Inside a round treatment head, one wall parts the air that comes in from the air that is blown out. It also carries the blower and a small circuit board. Centre everything on the head's axis.

The shell is 109.9 across inside. A silicone edge seal for a 1.5 mm panel, with a web of 1.3, closes the gap and should be squeezed by about a fifth. Three M3 columns clamp the wall at radius 47, at 90, 210 and 330°. A bracket's tab takes two 2.9 mm screws at (±12, -38).

The fan is 40 square and 10 thick, bore 37.4, M3 holes on a 32 square; its nuts and screw ends stand 4.5 out on the front. The board, 54 x 21 with holes 45 apart, goes on the front. The head's leads pass through a rubber grommet for a 14 mm hole, flange 18. Air up to 50 °C. 6,000 a year.

It is a flat disc with holes, so it is punched in one stroke of a compound die. The seal fixes the thickness at 1.5. Aluminium 5052 is light, doesn't rust and is soft enough for clinched standoffs.

A diameter of 107.8 leaves 1.05 for the seal's 1.3 web, a squeeze of about a fifth. The fan's opening is 36.4, a little under the fan's own bore, so the frame seats all round it.

The board lies between the columns at 90 and 210°, with its middle 35.5 out. Its inner edge then passes just outside the fan's nuts, and its rounded corners reach radius 52.2, inside the shell. Two 4.2 mm holes take its standoffs, which lift it over the screws' ends. The grommet's hole is at (30, 14), where its flange clears the fan's frame by 1 mm.

CAD program (build123d, mm):

```python
"""Bulkhead."""

import math
from build123d import *

GROMMET_HOLE = 14
COLUMN_R, COLUMN_ANGLES = 47, (90, 210, 330)
BULKHEAD_T = 1.5
BULKHEAD_R = 53.9
TAB_SCREWS, WIRE_HOLE = [(-12, -38), (12, -38)], (30, 14)
FAN_BORE = 37.4
FAN_HOLES = [(x, y) for x in (-16, 16) for y in (-16, 16)]
HUB_HOLES = [(-22.5, 0), (22.5, 0)]
HUB_PLACE = Rot(0, 0, 60) * Pos(0, 35.5)
HUB_SCREWS = [tuple((HUB_PLACE * Pos(p)).position)[:2] for p in HUB_HOLES]


def polar(r, angle):
    return r * math.cos(math.radians(angle)), r * math.sin(math.radians(angle))


def rounded(corners):
    """The corners (x, y, radius if round) of a closed outline, each as its entry, the middle of its arc (or None) and its exit."""
    out = []
    for before, here, after in zip([corners[-1], *corners], corners, [*corners[1:], corners[0]]):
        p = Vector(here[:2])
        if len(here) == 2:
            out.append((p, None, p))
            continue
        a, b = (Vector(before[:2]) - p).normalized(), (Vector(after[:2]) - p).normalized()
        half = math.acos(a.dot(b)) / 2
        reach = here[2] / math.tan(half)
        out.append((p + a * reach, p + (a + b).normalized() * (here[2] / math.sin(half) - here[2]), p + b * reach))
    return out


def outline(corners):
    """The face inside those corners."""
    spots = rounded(corners)
    with BuildSketch() as face:
        with BuildLine():
            for (entry, middle, leave), (onward, _, _) in zip(spots, [*spots[1:], spots[0]]):
                if middle is not None:
                    ThreePointArc(entry, middle, leave)
                if (onward - leave).length > 1e-5:
                    Line(leave, onward)
        make_face()
    flat = face.sketch.face()
    return flat if flat.normal_at().Z > 0 else -flat


def plate(corners, holes, thick):
    """A flat piece: its outline (corners, or a diameter) less round holes (x, y, d) and windows (corners)."""
    with BuildPart() as piece:
        with BuildSketch():
            add(outline(corners)) if isinstance(corners, list) else Circle(corners / 2)
            for hole in holes:
                if isinstance(hole, list):
                    add(outline(hole), mode=Mode.SUBTRACT)
            for d in {hole[2] for hole in holes if isinstance(hole, tuple)}:
                with Locations(*[hole[:2] for hole in holes if isinstance(hole, tuple) and hole[2] == d]):
                    Circle(d / 2, mode=Mode.SUBTRACT)
        extrude(amount=thick)
    return piece.part


COLUMNS = [polar(COLUMN_R, a) for a in COLUMN_ANGLES]
CLINCH_D = 4.2
BULKHEAD_BLANK = (2 * BULKHEAD_R, [(0, 0, FAN_BORE - 1), (*WIRE_HOLE, GROMMET_HOLE), *[(*p, CLINCH_D) for p in HUB_SCREWS],
                                   *[(*p, 3.4) for p in COLUMNS + FAN_HOLES + TAB_SCREWS]])

result = plate(*BULKHEAD_BLANK, BULKHEAD_T)
```
